A sealed equipment box on an outdoor robot breathes through a membrane vent in its rear wall. The vent must not be hit by rain or a direct jet, yet air has to reach it freely.

- Datum: the vent's axis on the wall's outer face.
- The vent's head is 17 mm across and stands 8 mm out.
- The wall is upright, 2 mm thick and painted. It has 4.5 mm holes 37 mm above and 37 mm below the vent, and both are reached from inside the box.
- The wall is flat for 43 mm to either side.
- A closed bumper plate, wider than the hood, stands 107 mm out from the wall, 109 mm below the vent.
- Any water that gets behind the cover must run out again.
- -20 to 45 °C, sun and occasional knocks.
- 200 a year, with no money for a mould.

At 200 a year without a mould, I print this hood in PA12 powder and paint it against the sun. Printing also lets the screw bosses grow inside the hood at no extra cost.

The hood measures 70 × 92 mm and stands 48 mm out. It is open toward the wall, so the vent has 36 mm of free air in front of it. Side walls are 3 mm and the rest 4 mm, enough for knocks, and the outer edges are rounded to 7 mm. The cavity's edges, all but those at the wall, are rounded to 4 mm, which keeps 3 mm everywhere. Sharp ones would leave only 2 mm along the rounded side edges and 1.2 mm at the four front corners, where knocks land.

Air enters through two slots in the underside, each 12 × 4 mm. They face the ground, so rain can't fall in, and they also drain the hood. A jet from below could reach the vent through them, but the bumper plate stops it. They lie either side of the lower boss.

Two 12 mm bosses meet the wall's holes. Each has a 5 mm bore for a melted-in M4 insert, so the screws come from inside the box and none shows outside.

CAD program (CadQuery, mm):

```python
"""Rear box. Rain hood over the pressure vent, open to the wall and slotted below. The wall's outer face is at z = 0, and y is up."""

import cadquery as cq

REAR_BOX = (70, 92, 48)
SHELL_T = 3
UP = (True, True, False)
SIGNS = (-1, 1)

REAR_HOOD_HOLES = [(0, s * (REAR_BOX[1] / 2 - 9)) for s in SIGNS]

width, height, depth = REAR_BOX

# rounded like the outside, so that the wall keeps its 3 mm at edges and corners
room = (
    cq.Workplane("XY")
    .box(width - 2 * SHELL_T, height - 2 * SHELL_T - 2, depth - SHELL_T - 1, centered=UP)
    .edges("|Z or >Z")
    .fillet(7 - SHELL_T)
)

posts = cq.Workplane("XY").pushPoints(REAR_HOOD_HOLES).circle(12 / 2).extrude(depth - 2)
holes = cq.Workplane("XY").pushPoints(REAR_HOOD_HOLES).circle(5 / 2).extrude(9)
slots = (
    cq.Workplane("XY")
    .workplane(offset=10)
    .pushPoints([(s * 18, 3 - height / 2) for s in SIGNS])
    .rect(12, 6)
    .extrude(4)
)

box = (
    cq.Workplane("XY")
    .box(width, height, depth, centered=UP)
    .edges("|Z or >Z")
    .fillet(7)
    .cut(room)
    .union(posts)
    .cut(holes)
    .cut(slots)
)

result = box
```
